Each break of a 240 V, 70 A contactor draws an arc that has to be pulled off the silver tips and cooled before it burns the plastic walls. The piece stands loose in a chamber 14 mm wide. Measured from the centre of the fixed tip, which is 7 across, guide ribs end 0.5 toward the middle of the contactor and the cover's wall begins 7 outward. Heights count from the contact strip: ledges at 2 carry the piece, and lips on the cover stop it at 15.1. The moving bridge is 8 wide, reaches 4 outward from the tip's centre, and its tip opens from 1.5 to 7.9. With twelve breaks in a product, 240,000 are needed a year.

Steel attracts an arc because it is magnetic, so a steel U round the break pulls the arc outward, off the tips, and takes up its heat. Copper or brass would only cool it.

The U is 13.7 wide, 0.15 clear of each wall, and its legs are 7.1 long, which fills the space between ribs and cover. Inside it is 11.7 wide, so the 8 wide bridge passes with 1.85 at each side and 1.8 at its end. A height of 13 covers nearly the whole contact gap and leaves 0.1 under the lips, so the cage needs no fastener.

At 240,000 a year it is blanked from 1 mm strip and folded on a multi-slide, with an inside radius of 1. Zinc plating keeps it from rusting.

CAD program (build123d, mm):

```python
"""Arc cage. A steel U round one break: it draws the arc off the tips, splits and cools it, and shields the walls.

Drawn lying on its back: z = 0 is the back's outer face, 6.8 outward from the fixed tip's centre, and z runs toward the
middle of the contactor. y is the height, and y = 0 lies 8.5 above the contact strip.
WAY_TO and CAGE_Y count from the middle of the contactor, which is 10 from the tip's centre.
"""

from build123d import *

SHEET = 1  # also the inside radius of every bend
BEND = 2 * SHEET
POLE_W = 14
PLAY, SLIP = 0.3, 0.2
WAY_TO = 9.5
CAGE_W = POLE_W - PLAY
CAGE_H = 13
CAGE_Y = 16.8
CAGE_L = CAGE_Y - WAY_TO - SLIP
O = [(0, 0)]


def pad(spots, size, start, end, draft=0, r=0, on=Plane.XY, mode=Mode.ADD):
    """Sketches a circle (one size) or a rectangle (two sizes) at each spot, and extrudes it from start to end."""
    with BuildSketch(on.offset(start), mode=Mode.PRIVATE) as outline, Locations(*spots):
        if not isinstance(size, tuple):
            Circle(size / 2)
        elif r:
            RectangleRounded(*size, r)
        else:
            Rectangle(*size)
    extrude(outline.sketch, end - start, taper=draft, mode=mode)


def flange(at, out, up, length, height):
    """Folds the sheet up at the edge whose middle, on the outer face, is at."""
    with BuildSketch(Plane(at, x_dir=out, z_dir=Vector(out).cross(Vector(up))), mode=Mode.PRIVATE) as section:
        with Locations((0, BEND)):
            Circle(BEND)
            Circle(SHEET, mode=Mode.SUBTRACT)
            Rectangle(BEND, BEND, align=(Align.MIN, Align.MAX), mode=Mode.INTERSECT)
        with Locations((SHEET, BEND)):
            Rectangle(SHEET, height - BEND, align=Align.MIN)
    extrude(section.sketch, length / 2, both=True)


with BuildPart() as cage:
    pad(O, (CAGE_W - 2 * BEND, CAGE_H), 0, SHEET)
    for s in (-1, 1):
        flange((s * (CAGE_W / 2 - BEND), 0, 0), (s, 0, 0), (0, 0, 1), CAGE_H, CAGE_L)

result = cage.part
```
